- Job: holds the upper end of the right skid's front leg under a spraying drone's frame.
- Datum: the point where the leg's axis meets the flat underside of the frame's corner.
- Frame: four M5 threads at 14 mm fore and aft and 27 mm to either side of the datum.
- Leg: 28 mm round tube. Seen from the square to the underside, it runs down 38° forward and 8° outboard. Its end stops 24 mm from the datum; an M6 bolt crosses it at 52 mm, pointing outboard, 7° up and 2° aft.
- Load: hard landing, 540 N upward at the foot, 140 mm ahead of the datum.
- A straight driver must reach all four frame screws.
- Mud, spray chemicals, washing.
- 1,200 a year.

A barrel that leaves its flange at a compound angle is awkward to mill from solid, and a weldment would need a jig and a heat treatment. I cast it in A356 by investment, with a cored bore, and only drill it and bore the tube's seat to size.

The barrel is 38 mm outside and 28.3 mm inside, 78 mm long, so the tube is held over 54 mm. Its play is 0.3 mm, which a casting's scatter of some 0.2 mm and 0.07 mm of powder a side could use up; so the seat is cored 1 mm under size, bored to 28.3 mm and masked from the powder. The landing gives 540 N x 0.14 m = 76 N m; on 3,730 mm³ that is 20 MPa. A step at 24 mm stops the tube, and a narrower 25 mm bore goes on through the flange. Small bosses give the cross bolt flat seats.

Because the foot lies ahead, a landing puts the back of the barrel in tension. A 6 mm gusset stands there, tapering down the barrel from the flange. The flange is 7 mm thick and about 69 x 68 mm, and a straight driver passes the sloping barrel at all four screws. Powder coating keeps the chemicals off; the masked seat gets grease at assembly.

The model, in OpenSCAD:

```openscad
// Front right leg socket.

$fn = 96;
eps = 0.01;

RAIL_SLOPE = 11.5;
LEAN = 6.5;  // the frame's corners lean forward
MITRE = RAIL_SLOPE + LEAN;
SKID_D = 28;
SPLAY = 7;

SKID_LINE = [[-270, 484], [-556, 24]];  // x and z of the front leg's ends
LEG_WAY = SKID_LINE[1] - SKID_LINE[0];
// the leg's angle within the splayed plane of the skid
LEG_RAKE = atan2(
    LEG_WAY[0] * cos(RAIL_SLOPE) - LEG_WAY[1] * sin(RAIL_SLOPE),
    (LEG_WAY[0] * sin(RAIL_SLOPE) + LEG_WAY[1] * cos(RAIL_SLOPE)) / cos(SPLAY)
);

LEG_D = 38;
LEG_FLANGE = 7;
LEG_SEAT = 24;
LEG_L = 78;
LEG_BOLT = 52;
GUSSET = [[-16, -18], [-31, -18], [-16, 76]];  // behind the front barrel
GUSSET_T = 6;
LEG_SCREWS = [for (x = [-14, 14], y = [-27, 27]) [x, y]];

// z down the tube, x along its bolt
module leg_axis() {
    rotate([0, MITRE, 0])
        rotate([-SPLAY, 0, 0])
            rotate([0, LEG_RAKE, 0])
                rotate([0, 0, -90])
                    children();
}

module rod(d, z0, z1, taper = 0) {
    translate([0, 0, z0])
        cylinder(h = z1 - z0, r1 = d / 2, r2 = d / 2 - (z1 - z0) * tan(taper));
}

module span(x0, y0, x1, y1, r) {
    offset(r = r)
        translate([x0 + r, y0 + r])
            square([x1 - x0 - 2 * r, y1 - y0 - 2 * r]);
}

module barrel() {
    rod(LEG_D, -20, LEG_L);
    for (s = [-1, 1])
        translate([0, 0, LEG_BOLT])
            rotate([0, s * 90, 0])
                rod(19, LEG_D / 2 - 4, LEG_D / 2 + 1, taper = 20);
    rotate([90, 0, 90])
        linear_extrude(GUSSET_T, center = true)
            polygon(GUSSET);
}

module leg_casting() {
    difference() {
        union() {
            difference() {
                leg_axis() barrel();
                translate([-100, -100, 0]) cube(200);
            }
            translate([0, 0, -LEG_FLANGE])
                linear_extrude(LEG_FLANGE)
                    span(-14 - 17, -27 - 7, 14 + 24, 34, 7);
        }
        leg_axis() {
            rod(SKID_D + 0.3, LEG_SEAT, LEG_L + eps);
            rod(SKID_D - 3, -25, LEG_SEAT + eps);
        }
    }
}

module leg_holes() {
    for (s = LEG_SCREWS)
        translate(s)
            rod(5.5, -LEG_FLANGE - eps, eps);
    leg_axis()
        translate([0, 0, LEG_BOLT])
            rotate([0, 90, 0])
                rod(6.2, -LEG_D / 2 - 1 - eps, LEG_D / 2 + 1 + eps);
}

module leg_socket() {
    difference() {
        leg_casting();
        leg_holes();
    }
}

mirror([0, 1, 0]) leg_socket();
```
